- First gear of a robot's slewing drive, on a motor that hangs shaft down. Depths are from the motor's mounting face.
- Motor shaft: 28 mm, 50 mm long, with an 8 mm wide key.
- Mating gear: module 2, 95 teeth, 20° pressure angle, hardened, each tooth thinned by 0.08 mm. Its teeth lie 29 to 49 mm deep, and its centre is 124 mm away.
- Room: a 68 mm bore with its floor at 53 mm.
- Peak torque 25 N m, reversing; up to 4,050 rpm, in oil.
- Flanks can't be ground after hardening, and the pair must never bind.
- It is fixed to the shaft on the bench, before the motor is lowered in.
- 400 a year.

The centre distance leaves no choice of teeth: 2 × 124 / 2 - 95 = 29. At the 29 mm pitch radius, 25 N m makes 860 N on a tooth. Over 20 mm of contact that bends the root at about 60 MPa, so wear governs. I use 16MnCr5, hobbed and case-hardened, with the bore ground afterwards to run true.

Hardening moves the unground flanks a little. I thin each tooth by 0.08 mm, which gives the pair 0.16 mm of play.

The teeth are 22 mm wide, 1 mm past the mating gear at each end, so small errors of height don't matter. Above them is a hub 20 mm long and 52 mm across. That is just under the 53 mm root diameter, so the hob runs out freely. An M6 set screw in the hub bears on the key and holds the gear in place along the shaft.

The part in build123d (millimetres):

```python
"""A1 pinion, as it hangs in the robot: z points up, and the motor's mounting face is at z = 454, so a depth is 454 - z."""

from collections import namedtuple
from math import acos, cos, degrees, hypot, pi, radians, sin, tan
from build123d import *

UPRIGHT = Plane.XY
ALONG = Plane.YZ
PITCH = {3: 0.5, 4: 0.7, 5: 0.8, 6: 1, 8: 1.25, 10: 1.5, 12: 1.75, 24: 3}
CLEARANCE = {3: 3.4, 4: 4.5, 5: 5.5, 6: 6.6, 8: 9, 10: 11, 12: 13.5, 20: 22}
KEY = {10: (3, 1.4), 12: (4, 1.8), 14: (5, 2.3), 19: (6, 2.8), 28: (8, 3.3)}  # DIN 6885: width, depth in the hub
LEAD_IN = 0.5
Holes = namedtuple("Holes", "kind d spots mouth end frame through pitch", defaults=[0])
Turned = namedtuple("Turned", "outside inside cones flares", defaults=[(), {}, {}])
Gear = namedtuple("Gear", "module teeth start end")
THINNING = {1: 0.06, 2: 0.08}
Motor = namedtuple("Motor", "size corner length flange rim pilot pilot_height circle screw shaft shaft_length")


def polar(radius, angle, centre=(0, 0)):
    return (centre[0] + radius * cos(radians(angle)), centre[1] + radius * sin(radians(angle)))


def tapped(size, spots, mouth, end, frame=UPRIGHT, through=False, pitch=None):
    return Holes("tap", size, spots, mouth, end, frame, through, pitch or PITCH[size])


MAIN_MOTOR = Motor(155, 40, 190, 18, 208, 130, 3.5, 186, 10, 28, 50)
A1_PINION = Gear(2, 29, 404, 426)
A1_PINION_BLANK = Turned((404, 62, 426, 52, 446), (404, MAIN_MOTOR.shaft, 446))


def key_top(shaft):
    return shaft / 2 + KEY[shaft][1] - 0.2


def set_screw_hole(size, station, outside, bore):
    return tapped(size, [(0, station)], outside / 2, key_top(bore) if bore in KEY else bore / 2 - 1, ALONG, True)


A1_PINION_HOLES = {"set screw": set_screw_hole(6, 437, A1_PINION_BLANK.outside[3], MAIN_MOTOR.shaft)}


def level(z):
    return Plane.XY.offset(z)


def outline(plane, points, radius=0):
    with BuildSketch(plane) as sketch:
        with BuildLine():
            Polyline(*(points if area(points) > 0 else points[::-1]), close=True)
        make_face()
        if radius:
            fillet(sketch.vertices(), radius)
    return sketch.sketch


def area(points):
    return sum(a[0] * b[1] - b[0] * a[1] for a, b in zip(points, [*points[1:], points[0]])) / 2


def up(sketch, height, mode=Mode.ADD, taper=0):
    extrude(sketch, height, dir=(0, 0, 1), mode=mode, taper=taper)


def block(x0, x1, y0, y1, z0, z1, mode=Mode.ADD, radius=0):
    up(outline(level(z0), [(x0, y0), (x1, y0), (x1, y1), (x0, y1)], radius), z1 - z0, mode)


def spun(points):
    """A solid of revolution about z, from radii and stations."""
    with BuildPart() as solid:
        revolve(outline(Plane.XZ, points), Axis.Z)
    return solid.part


def pilot_drill(holes):
    """The drill that opens a hole: its diameter, and its depth to the shoulder."""
    depth = abs(holes.end - holes.mouth)
    if holes.kind == "tap":
        return round(holes.d - holes.pitch + 0.01, 1), depth + (0 if holes.through else 3 * holes.pitch)
    if holes.kind == "ream":
        return round(holes.d - (0.2 if holes.d <= 13 else 0.5), 1), depth + (0 if holes.through else 1)
    return CLEARANCE[holes.d] if holes.kind == "sink" else holes.d, depth


def drill(table):
    """Sinks every hole of a table. Threads are plain, at their major diameter."""
    for holes in table.values():
        r, depth, (d, deep) = holes.d / 2, abs(holes.end - holes.mouth), pilot_drill(holes)
        if holes.kind == "sink":
            wall = [(2.24 * r, 0), (d / 2, 2.24 * r - d / 2), (d / 2, depth), (0, depth)]  # ISO 10642
        elif holes.kind == "notch":
            wall = [(r, 0), (0, depth)]
        elif deep > depth:
            wall = [(r, 0), (r, depth), (d / 2, depth), (d / 2, deep), (0, deep + d / 2 / tan(radians(70)))]
        else:
            wall = [(r, 0), (r, depth), (0, depth + r / tan(radians(59)) * (holes.kind == "drill" and not holes.through))]
        way = 1 if holes.end > holes.mouth else -1
        tool = spun([(x, holes.mouth + way * z) for x, z in [(0, 0), *wall]])
        add([holes.frame.location * Pos(*spot) * tool for spot in holes.spots], mode=Mode.SUBTRACT)


def contour(steps, inside=False, cones={}):
    """Radii and stations along stepped diameters, with a lead-in on every edge that stands out."""
    stations, radii, way, points = steps[::2], [d / 2 for d in steps[1::2]], -1 if inside else 1, []
    for k, r in enumerate(radii):
        start, end = stations[k:k + 2]
        rises = (way * (r - radii[n]) if 0 <= n < len(radii) else LEAD_IN for n in (k - 1, k + 1))
        low, high = (rise if rise < 0.8 else LEAD_IN for rise in rises)
        if start in cones and k == 0:
            points += [(r - way * cones[start], start), (r, start + 2 * cones[start])]
        else:
            points += [(r - way * low, start), (r, start + low)] if low > 0 else [(r, start)]
        if end in cones:
            points += [(r, end - 2 * cones[end]), (r - way * cones[end], end)]
        else:
            points += [(r, end - high), (r - way * high, end)] if high > 0 else [(r, end)]
    return [p for k, p in enumerate(points) if k == 0 or hypot(p[0] - points[k - 1][0], p[1] - points[k - 1][1]) > 1e-6]


def half_section(turned):
    inner = contour(turned.inside, True, turned.flares) if turned.inside else [(0, turned.outside[0]), (0, turned.outside[-1])]
    return outline(Plane.XZ, contour(turned.outside, cones=turned.cones) + inner[::-1])


def keyway(shaft, start, end):
    width, depth = KEY[shaft]
    block(0, shaft / 2 + depth, -width / 2, width / 2, start, end, Mode.SUBTRACT)


def flank_angle(module, teeth, radius, thinning):
    """Half the angle that a 20 degree involute tooth spans at this radius."""
    base, involute = module * teeth / 2 * cos(radians(20)), lambda a: tan(a) - a
    return degrees((pi / 2 - thinning / module) / teeth + involute(radians(20)) - involute(acos(min(base / radius, 1))))


def cut_teeth(gear):
    """Cuts the gaps of a spur gear; a tooth stands on +x."""
    pitch, half = gear.module * gear.teeth / 2, 180 / gear.teeth
    root, base = pitch - 1.25 * gear.module, pitch * cos(radians(20))
    radii = (max(root, base), pitch, pitch + 1.25 * gear.module)
    with BuildSketch(level(gear.start)) as gap:
        with BuildLine():
            angles = [half - flank_angle(gear.module, gear.teeth, r, THINNING[gear.module]) for r in radii]
            left, right = ([polar(r, half + way * a) for r, a in zip(radii, angles)] for way in (1, -1))
            ThreePointArc(*left)
            ThreePointArc(*right)
            Line(left[2], right[2])
            Polyline(left[0], *([polar(root, half + angles[0]), polar(root, half - angles[0])] if base > root else []), right[0])
        make_face()
    tool = extrude(gap.sketch, gear.end - gear.start, dir=(0, 0, 1), mode=Mode.PRIVATE)
    add([Rot(0, 0, 2 * half * k) * tool for k in range(gear.teeth)], mode=Mode.SUBTRACT)


with BuildPart() as pinion:
    revolve(half_section(A1_PINION_BLANK), Axis.Z)
    keyway(MAIN_MOTOR.shaft, *A1_PINION_BLANK.inside[::2])
    drill(A1_PINION_HOLES)
    cut_teeth(A1_PINION)

result = pinion.part
```
